The user lifts a vacuum robot's dust bin by this lid, and opens it to shake out the dust. Origin: centre of the bin's rim; −y is the front, z up, mm.
- Bin: 156 × 48 outside, wall 1.8, corner radius 2.2.
- Foam gasket, glued to the lid: a ring 3.1 wide on the rim, 1.5 thick, squeezed to 1.1.
- Notches in the bin's walls, 2.6 high and cut to 0.9 inside the rim's outline: front, x 0, 14.6 wide, 9 below the rim; rear, x −35 and 66, 10.6 wide, 2 below.
- Filter inside the rear wall: x −12 to 56, top at z −2.8; it must not rise.
- A cover closes at z 3.2. Catches may stand out 4.6 in front and 2 behind.
- Full bin 3 N; suction 6 kPa.
- No tools, one hand; 60,000 a year.

Only 3.2 mm is free above the rim, too little for a handle, so the grip goes downward. Two finger pockets, 16 × 28 mm and 8.8 deep, leave a bar between them to pinch. Solid, this bar would be 4 to 4.9 mm thick, where the pockets' outer walls have 2: it would show sink marks and take about six times as long to cool. So a slot cores it from below, 1.6 mm wide at its mouth, 28 long and 9 deep, which leaves walls of 1.4 to 1.7. The plate is 1.6 mm thick and ends at z 2.7.

Suction helps the seal: 0.006 × 156 × 48 = 45 N presses the lid on its gasket. A low skirt inside the rim stiffens the plate and places the gasket.

Two short hooks enter the rear notches first. Then a longer tab snaps in at the front. Its length gives it spring, its tongue stands in by 0.7 mm, and a lip at its foot is there for a fingertip. Slots in the plate behind the catches let the mould form the upper faces of their tongues, which hold the lid, without side cores.

Two ribs reach down to 0.2 mm above the filter and keep it in its seat. ABS is tough enough for the snap and, with the bar cored, cheap to mould.

The part in build123d (millimetres):

```python
"""Bin lid. Hooks in behind, and latches in front by a tab with a finger lip; it has a finger pocket on each side of a grip. Here z 0 is the lid's underside, 1.1 above the bin's rim, and the bin's centre lies at x -22, y 38."""

import math
from build123d import *

DRAFT, RIB_DRAFT = 1, 0.6
BIN, BIN_TOP, BIN_CORNER, BIN_SEAL = (-100, 56, 14, 62), 81, 2.2, (1.5, 1.1)  # the lid's gasket, and the gap that it is squeezed into
BIN_CATCHES = [(-22, 180, 14, 9), (-57, 0, 10, 2), (44, 0, 10, 2)]  # the latch in front and two hooks behind: x, turn, width, drop under the rim
FILTER = (-30, 30, 51, 77)
CUT = Mode.SUBTRACT
ALONG_X = Plane.YZ.location  # lays an outline in (y, z) and its height along +x


def slope(angle):
    return math.tan(math.radians(angle))


def facing_up(wire):
    face = Face(wire)
    return face if face.normal_at().Z > 0 else -face


def outline(*corners, r=0):
    """A polygon; a corner's third number, or else r, rounds it."""
    face = facing_up(Wire.make_polygon([c[:2] for c in corners]))
    for corner in corners:
        if radius := corner[2] if len(corner) > 2 else r:
            face = face.fillet_2d(radius, [face.vertices().sort_by_distance((*corner[:2], 0))[0]])
    return facing_up(face.outer_wire())


def rect(x0, x1, y0, y1, r=0):
    return outline((x0, y0), (x1, y0), (x1, y1), (x0, y1), r=r)


def grown(face, by):
    return facing_up(face.outer_wire().offset_2d(by, kind=Kind.INTERSECTION)) if by else face


def pad(face, z0, z1, draft=DRAFT):
    """An outline extruded from z0 to z1, narrowing by the draft; a negative draft widens it."""
    if draft < 0:
        return pad(grown(face, abs(z1 - z0) * slope(-draft)), z1, z0, -draft)
    height = (0, 0, abs(z1 - z0))
    solid = Solid.extrude_taper(face, height, draft) if draft else Solid.extrude(face, height)
    return Pos(0, 0, z0) * (solid if z1 > z0 else solid.mirror(Plane.XY))


def block(x0, x1, y0, y1, z0, z1, r=0, draft=0):
    return pad(rect(x0, x1, y0, y1, r), z0, z1, draft)


def rib(a, b, thick, z0, z1, draft=RIB_DRAFT):
    angle = math.degrees(math.atan2(b[1] - a[1], b[0] - a[0]))
    return Pos(*a) * Rot(0, 0, angle) * block(0, math.dist(a, b), -thick / 2, thick / 2, z0, z1, 0, draft)


def across_x(face, x0, x1, draft=0):
    """An outline in (y, z) extruded along x."""
    return ALONG_X * pad(face, x0, x1, draft)


def both(*solids):
    """The features and their mirror images on the other side."""
    return [*solids, *(s.mirror(Plane.YZ) for s in solids)]


def inset(box, by):
    return box[0] + by, box[1] - by, box[2] + by, box[3] - by


def on_bin(x, turn):
    """A place in plan on the bin's back (turn 0) or front (180); y points out of the wall."""
    return Pos(x, BIN[2] if turn else BIN[3]) * Rot(0, 0, turn)


pockets, grip, thick = [(-75, -59, 24, 52), (-55, -39, 24, 52)], block(-77, -37, 22, 54, 0, -9, 5, 3), 1.6
with BuildPart() as lid:
    add([block(*BIN, 0, thick, BIN_CORNER), block(*inset(BIN, 3.3), 0, -2.5, 1.6), grip])
    add([block(*inset(BIN, 4.5), 0, -3, 0.5).cut(grip), *(block(*pocket, thick, -7.2, 3, 3) for pocket in pockets)], mode=CUT)
    add(block(-57.8, -56.2, 24, 52, -9, 0, 0, RIB_DRAFT), mode=CUT)  # cores the bar between the pockets from below
    add(both(rib((20, BIN[3] - 9.5), (20, BIN[3] - 3.4), 1.2, 0, FILTER[3] + 1.4 - BIN_TOP - BIN_SEAL[1])))  # keep the filter down
    for x, turn, wide, drop in BIN_CATCHES:
        place, z, half = on_bin(x, turn), -BIN_SEAL[1] - drop - 0.05, wide / 2
        outside = [(3.8, z - 2.4), (3.8, z - 1.2), (1.55, z - 0.6)] if turn else [(1.3, z - 2.4)]
        catch = outline((0.15, 0), (0.05, z), (-0.7, z), (-0.65, z - 0.6), (0.3, z - 2.4), *outside, (1.4, 0))
        add(place * block(-half - 2.5, half + 2.5, -1, 1.4, 0, thick))
        add(place * block(-half - 0.5, half + 0.5, -0.9, 0.15, -1, 3), mode=CUT)
        add(place * (across_x(catch, -half - 1, half + 1) & block(-half, half, -5, 9, 0, -20, 0, DRAFT)))

result = lid.part
```
